Rotor shaft of a closed servo motor, 3000 rpm. Stations are mm behind the flange face.

- Output end 19 k6, -40 to 0; key 6 × 6 × 32 centred at -20; M6 centre thread.
- Lip seal for 20 mm, 4 to 11.
- Bearing 20 × 42 × 12 at 14 to 26, locating the shaft both ways.
- Retaining plate, bore 26, at 26 to 31, centred by the shaft during assembly.
- Armature core, bore 25, at 67.5 to 220.5; spacer ring, bore 25, to 248; commutator, bore 24, to 280. All are pressed on from the rear.
- Bearing 17 × 40 × 12 at 283 to 295.
- Tacho hub, bore 12, at 302 to 338; key 3 × 3 × 12 centred at 314; M10 × 1 nut.
- Coupling, bore 8, from 348, with a set screw at 351.5; shaft ends before 362.
- Loads: 500 N across at -20; 16 N m.
- 2,500 a year.

Diameters rise from both ends to a 30.8 mm collar at stations 32 to 67.5, so every part slides on from its own side. The collar's rear face stops the core.

The front bearing sits between a 25 mm shoulder, which also centres the retaining plate, and a circlip. That circlip's groove, 19 mm at the bottom, is the weakest loaded section: 500 N × 34 mm gives 25 MPa in bending, and 16 N m gives 12 MPa in torsion. C45 needs no hardening for that. The lip seal does need it: at 3000 rpm it rubs at 3.1 m/s and wants a track of at least 45 HRC, and untreated C45 stays below 25. Stations 4 to 11 are therefore induction-hardened to 45 HRC or more before the shaft is ground; the rest stays untreated.

Core and commutator seats are 0.03 mm oversize. The core must pass 16 N m at 12.5 mm radius, 1.3 kN. Even 5 MPa of grip on 11,800 mm² at friction 0.1 holds 5.9 kN.

The hub seat ends at 333, short of the hub, so the nut clamps the hub against the shoulder at 302. The 8 mm stub has a flat 0.5 mm deep, open at the end, for the set screw.

The shaft is turned, its keyways are milled, the seal's track is hardened, and track and seats are ground. Knurls under the front of the core and under the commutator add to the grip.

The model, in FreeCAD:

```python
"""Shaft."""

import math

import FreeCAD as App
import Part
from FreeCAD import Vector

PITCH = {2.5: 0.45, 3: 0.5, 4: 0.7, 5: 0.8, 6: 1.0}  # ISO 261, coarse
DRILL_POINT = 140
SHIELD_L = 59
FRONT_BEARING, FRONT_BEARING_AT = (20, 42, 12), 14  # 6004
PLATE_T = 5
PLATE_AT = FRONT_BEARING_AT + FRONT_BEARING[2]
YOKE_AT = SHIELD_L
YOKE_L = 170
HOUSING_AT = YOKE_AT + YOKE_L
REAR_BEARING = (17, 40, 12)
REAR_BEARING_Z = 54
REAR_BEARING_AT = HOUSING_AT + REAR_BEARING_Z
END_D = 19
END_L = 40
KEY = (6, 32)
KEYWAY_DEPTH = 3.5
END_THREAD, END_THREAD_L, END_SINK = 6, 16, 9.6
CORE_BORE = 25
CORE_AT = 69
INSULATOR_T = 1.5
COLLAR_D = 30.8
STACK_FROM = CORE_AT - INSULATOR_T
COMMUTATOR_AT, COMMUTATOR_BORE = 248, 24
TIGHT = 0.03  # press fits, on the diameter
FRONT_CLIP, REAR_CLIP = (19, 1.2), (16.2, 1.0)  # DIN 471: groove and thickness
TACHO_HUB_AT = 302
TACHO_HUB_L = 36
TACHO_HUB_BORE = 12
TACHO_KEY, TACHO_KEY_AT, TACHO_KEYWAYS = (3, 12), 314, (1.8, 1.4)  # DIN 6885, with its depths in shaft and hub
TACHO_NUT, STUB_D, STUB_AT, SHAFT_END_AT = (10, 1), 8, 346, 357
COUPLING_AT = 348
STUB_FLAT, STUB_CENTRE = 0.5, 3.5
TACHO_NUT_AT = TACHO_HUB_AT + TACHO_HUB_L
# Steel C45; the seal's track, stations 4 to 11, is induction-hardened to 45 HRC or more before grinding
SHAFT_STEPS = [(END_D, 0), (FRONT_BEARING[0] + 0.01, PLATE_AT), (25, PLATE_AT + PLATE_T + 1), (COLLAR_D, STACK_FROM), (CORE_BORE + TIGHT, COMMUTATOR_AT),
               (COMMUTATOR_BORE + TIGHT, REAR_BEARING_AT), (REAR_BEARING[0] + 0.01, TACHO_HUB_AT), (TACHO_HUB_BORE - 0.03, TACHO_NUT_AT - 5),
               (TACHO_NUT[0], STUB_AT), (STUB_D - 0.02, SHAFT_END_AT)]
CLIP_GROOVES = [(FRONT_CLIP[0], FRONT_BEARING_AT - 1.3, 1.3), (REAR_CLIP[0], REAR_BEARING_AT + REAR_BEARING[2], 1.1)]  # diameter, station, width


def slope(length, angle):
    return length * math.tan(math.radians(angle))


def turned(outline):
    points = [Vector(d / 2, 0, z) for d, z in outline]
    section = Part.Face(Part.makePolygon(points + points[:1]))
    return section.revolve(Vector(0, 0, 0), Vector(0, 0, 1), 360)


def ring(bore, outside, z0, z1):
    return turned([(bore, z0), (outside, z0), (outside, z1), (bore, z1)])


def drill_depth(thread, depth):
    return depth + 2 * PITCH[thread]


def tapped_hole(thread, depth):
    """The room of a tapped hole below z = 0, with its major diameter down to depth."""
    d = thread - PITCH[thread]
    end = drill_depth(thread, depth)
    return turned([(0, 1), (thread, 1), (thread, -depth), (d, -depth), (d, -end), (0, -end - slope(d / 2, 90 - DRILL_POINT / 2))])


def keyway(at, floor, width, length):
    """The room of a round-ended keyway along the shaft, open toward +x."""
    r = width / 2
    z0, z1 = at - length / 2, at + length / 2
    a, b = Vector(floor, -r, z0 + r), Vector(floor, -r, z1 - r)
    c, d = Vector(floor, r, z1 - r), Vector(floor, r, z0 + r)
    outline = Part.Wire([
        Part.LineSegment(a, b).toShape(),
        Part.Arc(b, Vector(floor, 0, z1), c).toShape(),
        Part.LineSegment(c, d).toShape(),
        Part.Arc(d, Vector(floor, 0, z0), a).toShape(),
    ])
    return Part.Face(outline).extrude(Vector(width, 0, 0))


def shaft_outline():
    """From the drive end, with a lead-in chamfer on every step."""
    outline = [(END_D - 2, -END_L), (END_D, 1 - END_L)]
    for (d, z), (after, _) in zip(SHAFT_STEPS, SHAFT_STEPS[1:]):
        lead = min(0.5, round(abs(after - d) / 2, 3))
        step = [(d, z), (after - 2 * lead, z), (after, z + lead)] if after > d else [(d, z - lead), (d - 2 * lead, z), (after, z)]
        outline += step if abs(after - d) > 1.1 else step[::2]
    d, z = SHAFT_STEPS[-1]
    return outline + [(d, z - 0.5), (d - 1, z)]


KEY_AT = -END_L / 2
KEYWAYS = [(KEY_AT, END_D / 2 - KEYWAY_DEPTH, KEY[0] - TIGHT, KEY[1]),  # station, height of the floor, width P9, length
           (TACHO_KEY_AT, TACHO_HUB_BORE / 2 - TACHO_KEYWAYS[0], TACHO_KEY[0] - TIGHT, TACHO_KEY[1])]
STUB_FLAT_AT = COUPLING_AT + 1  # the flat runs out at the end, so the coupling's screw slides on over it like a key

shaft = turned([(0, -END_L), *shaft_outline(), (0, SHAFT_END_AT)])
for d, z, width in CLIP_GROOVES:
    shaft = shaft.cut(ring(d, d + 4, z, z + width))

end_hole = tapped_hole(END_THREAD, END_THREAD_L)
end_hole.Placement = App.Placement(Vector(0, 0, -END_L), App.Rotation(Vector(1, 0, 0), 180))
shaft = shaft.cut(end_hole)
sink_to = slope((END_SINK - END_THREAD + 1) / 2, 60) - END_L
shaft = shaft.cut(turned([(0, -END_L), (END_SINK, -END_L), (END_THREAD - 1, sink_to), (0, sink_to)]))
shaft = shaft.cut(turned([(0, SHAFT_END_AT), (STUB_CENTRE, SHAFT_END_AT), (0, SHAFT_END_AT - slope(STUB_CENTRE / 2, 60))]))

for at, floor, width, length in KEYWAYS:
    shaft = shaft.cut(keyway(at, floor, width, length))
shaft = shaft.cut(Part.makeBox(STUB_FLAT, 2 * STUB_D, SHAFT_END_AT - STUB_FLAT_AT,
                               Vector(STUB_D / 2 - STUB_FLAT, -STUB_D, STUB_FLAT_AT)))

result = shaft.removeSplitter()
Part.show(result)
```
